Please design the holder for a quadcopter's battery, under the frame plate. The owner slides the pack in from the tail without tools.

Pack: 42 x 25 x 8 mm, 17 g, swelling by up to 0.8 mm. From the midpoint between the motors, x aft, its nose is at x -16. Its top is 2.1 mm below the plate's underside, and the floor is 14.9 mm below the plate. A foam pad, 9.4 x 14.8 x 3 mm, presses on it from above at x 1.8, where the 1.6 mm plate has a window of 12.6 x 18 mm.

The plate and a tray above it have 3.8 mm holes at (-8.5, 0) and (12, 0). The controller board, 1 mm thick, lies over these, its underside 4.6 mm above the plate's, and is held by 1.7 x 5 tapping screws from above. At (-19.2, ±12.6) are 1.9 mm holes for 1.7 x 8 screws driven upward into the tray.

The 74.5 g aircraft must survive a 1 m fall. Yearly need: 10,000.

The pack must slide freely when swollen, yet not rattle when new. The bay is 25.6 mm wide and 8.9 mm high, against 8.8 mm for a swollen pack, and the foam takes up the rest. The pad sits in a pocket that rises into the plate's window.

It is an ABS moulding. A slide from each end forms the bay over four legs, whose feet turn in about 3 mm under the pack. The roof at each leg, 6.2 x 1.15 mm after the slide's draft (1.37 mm³), is weakest: at 40 MPa and a 4.4 mm lever it bears 12 N. A 1 m fall may exceed that and has to be tested.

The rear legs have a lead-in, and a tab stops the pack's nose.

Two 3.6 mm posts rise through plate and tray, line them up and take the controller's screws. Their pilot holes end on top of the roof, and the 5 mm screws stop above it, clear of the pack.

CAD program (CadQuery, mm):

```python
"""Battery cage. The origin lies on the floor midway between the motors, with x aft and z up; the plate's underside is at z 14.9."""

import math
import cadquery as cq

SIDES = (-1, 1)
DRAFT, LEAST_DRAFT = 1, 0.7
PILOT_D, CLEAR_D, BOSS_D = 1.35, 1.9, 3.6
STACK_SCREWS = [(-8.5, 0), (12, 0)]  # controller, tray and frame to the cage
FRONT_SCREWS = [(-19.2, side * 12.6) for side in SIDES]  # cage and frame to the tray
FRAME_Z = 14.9
FRAME_WINDOWS = [(-19.8, 13, 12), (1.8, 12.6, 18)]  # x, length, width
WINDOW_R = 2
BOARD_Z = 19.5
BATTERY_L = 42
BATTERY_W = 25
BATTERY_X = -16
BATTERY_Z = 4.8
CAGE_T, LEG_W, LEG_T, LEG_X, FOOT_REACH, FOOT_T, FOOT_EDGE = 1.2, 6.2, 2.1, (-8.7, 12.4), 3.4, 1.4, 0.9
ROOF_Z = FRAME_Z - CAGE_T  # flat, and 0.9 over a new cell, which swells by 0.8 at most
BAY_W, BAY_R, BAY_LEAD_IN = BATTERY_W + 0.6, 0.8, 0.6
CAGE_W = BAY_W + 2 * LEG_T
CAGE_HALF = [(-21.2, 14.4), (-17, CAGE_W / 2), (16.2, CAGE_W / 2), (21, 8)]
BEAM_X, BEAM_Z, BEAM_BLEND = -16, 12.4, 1
ROOF_RAMP = (1.8, 0.8)  # at the tail
CAGE_STOP_W, CAGE_STOP_T, CAGE_STOP_Z = 13, 1.5, 8
POST_TOP, POCKET_PLAY, SEAT_Z = BOARD_Z - 0.2, 0.2, ROOF_Z + 0.15
BATTERY_PAD = (9.4, 14.8, 3)
PAD_CORNER = 1


def mirrored(half):
    """A closed outline, anticlockwise, from its +y half listed toward +x."""
    return [(x, -y) for x, y in half] + half[::-1]


def rounded_rect(length, width, radius, centre=(0, 0)):
    """A rectangle with rounded corners."""
    return cq.Sketch().push([centre]).rect(length, width).reset().vertices().fillet(radius)


def leg_outline(centre, width):
    """A leg from the roof down to its foot, narrowing by the least draft."""
    inset = (ROOF_Z - foot_z) * math.tan(math.radians(LEAST_DRAFT))
    return [
        (centre - width / 2, ROOF_Z),
        (centre - width / 2 + inset, foot_z),
        (centre + width / 2 - inset, foot_z),
        (centre + width / 2, ROOF_Z),
    ]


def bay_outline(ease=0.0):
    """The battery's room across the cage, between legs, feet and roof."""
    return rounded_rect(
        BAY_W + 2 * ease, ROOF_Z - BATTERY_Z + 2 * ease, BAY_R + ease, (0, (BATTERY_Z + ROOF_Z) / 2)
    )


def bay_end(side):
    """The bay from the front (-1) or rear (1) pair of legs outward, where it widens."""
    start, length = LEG_X[side > 0] - side * (LEG_W / 2 + BEAM_BLEND), 2 * BATTERY_W
    ease = length * math.tan(math.radians(LEAST_DRAFT))
    return (
        cq.Workplane("YZ")
        .placeSketch(
            bay_outline().moved(cq.Location(cq.Vector(0, 0, start))),
            bay_outline(ease).moved(cq.Location(cq.Vector(0, 0, start + side * length))),
        )
        .loft()
    )


def cage_seat(side):
    """The step under a front screw's head, open to the front and the side."""
    x, y = FRONT_SCREWS[1]
    return cq.Workplane("XY", origin=(x - BOSS_D / 2, side * (y + 0.5), SEAT_Z - CAGE_T)).box(
        2 * BOSS_D, BOSS_D + 1, CAGE_T, centered=(True, True, False)
    )


foot_z, mouth, tail = BATTERY_Z - FOOT_T, LEG_X[1] + LEG_W / 2, CAGE_HALF[-1][0]
cage = (
    cq.Workplane("XY", origin=(0, 0, ROOF_Z))
    .polyline(mirrored(CAGE_HALF))
    .close()
    .extrude(CAGE_T)
    .edges("|Z")
    .fillet(1)
)

# On each side a beam with two legs, whose feet turn in under the battery
flank_plane = cq.Workplane("XZ", origin=(0, CAGE_W, 0))
flank = (
    flank_plane.polyline([(BEAM_X, ROOF_Z), (BEAM_X + 2, BEAM_Z), (LEG_X[1], BEAM_Z), (LEG_X[1], ROOF_Z)])
    .close()
    .extrude(2 * CAGE_W)
)
for x in LEG_X:
    leg = (
        cq.Workplane("XZ", origin=(0, CAGE_W, 0))
        .polyline(leg_outline(x, LEG_W + 0.2))
        .close()
        .extrude(2 * CAGE_W)
    )
    flank = flank.union(leg)
flank = (
    flank.edges("|Y")
    .edges(cq.selectors.BoxSelector((BEAM_X + 3, -1, BEAM_Z - 0.01), (tail, 1, BEAM_Z + 0.01)))
    .fillet(BEAM_BLEND)
)
section = (
    cq.Workplane("YZ", origin=(-BATTERY_L, 0, 0))
    .polyline(leg_outline((CAGE_W - LEG_T - FOOT_REACH) / 2, LEG_T + FOOT_REACH))
    .close()
    .extrude(2 * BATTERY_L)
    .edges("|X and <Z")
    .edges(">Y")
    .chamfer(FOOT_EDGE)
    .mirror("XZ", union=True)
)
cage = cage.union(flank.intersect(section))

bay = cq.Workplane("YZ", origin=(-BATTERY_L, 0, 0)).placeSketch(bay_outline()).extrude(2 * BATTERY_L)
cage = cage.cut(bay)
for side in SIDES:
    cage = cage.cut(bay_end(side))

# Lead-in on the rear legs and feet, and a ramp at the roof's tail
lead_in = []
for x, ease in ((mouth - 2.5 * BAY_LEAD_IN, 0), (mouth + 0.2, BAY_LEAD_IN + 0.1)):
    outline = rounded_rect(
        BAY_W + 2 * ease, ROOF_Z - BATTERY_Z + ease, BAY_R, (0, (BATTERY_Z - ease + ROOF_Z) / 2)
    )
    lead_in.append(outline.moved(cq.Location(cq.Vector(0, 0, x))))
cage = cage.cut(cq.Workplane("YZ").placeSketch(*lead_in).loft())
ramp = (
    cq.Workplane("XZ", origin=(0, CAGE_W, 0))
    .polyline([(tail - ROOF_RAMP[0], ROOF_Z), (tail, ROOF_Z), (tail, ROOF_Z + ROOF_RAMP[1])])
    .close()
    .extrude(2 * CAGE_W)
)
cage = cage.cut(ramp)

# Stop for the battery's nose
stop = (
    cq.Workplane("XY", origin=(BATTERY_X - 0.09 - CAGE_STOP_T / 2, 0, CAGE_STOP_Z))
    .rect(CAGE_STOP_T, CAGE_STOP_W)
    .extrude(FRAME_Z - CAGE_T / 2 - CAGE_STOP_Z, taper=-LEAST_DRAFT)
)
cage = cage.union(stop)

# Pocket for the pad, which rises into the frame's window
x, length, width = FRAME_WINDOWS[1]
lid = (
    cq.Workplane("XY", origin=(x, 0, FRAME_Z))
    .placeSketch(rounded_rect(length - 2 * POCKET_PLAY, width - 2 * POCKET_PLAY, WINDOW_R))
    .extrude(CAGE_T, taper=DRAFT)
)
pocket = (
    cq.Workplane("XY", origin=(x, 0, ROOF_Z))
    .placeSketch(rounded_rect(BATTERY_PAD[0] + 2 * POCKET_PLAY, BATTERY_PAD[1] + 2 * POCKET_PLAY, PAD_CORNER))
    .extrude(CAGE_T, taper=DRAFT)
)
cage = cage.union(lid).cut(pocket)

# Posts, which locate frame and tray; the stack screws end inside them, above the roof.
post = (
    cq.Workplane(obj=cq.Solid.makeCone(BOSS_D / 2, BOSS_D / 2 - 0.06, POST_TOP - FRAME_Z))
    .edges(">Z")
    .chamfer(0.3)
    .faces(">Z")
    .workplane()
    .hole(PILOT_D)
)
for x, y in STACK_SCREWS:
    cage = cage.union(post.translate((x, y, FRAME_Z)))

# Level seats for the front screws
for side in SIDES:
    cage = cage.cut(cage_seat(side))
screw_holes = (
    cq.Workplane("XY", origin=(0, 0, ROOF_Z)).pushPoints(FRONT_SCREWS).circle(CLEAR_D / 2).extrude(CAGE_T)
)
cage = cage.cut(screw_holes)

result = cage
```
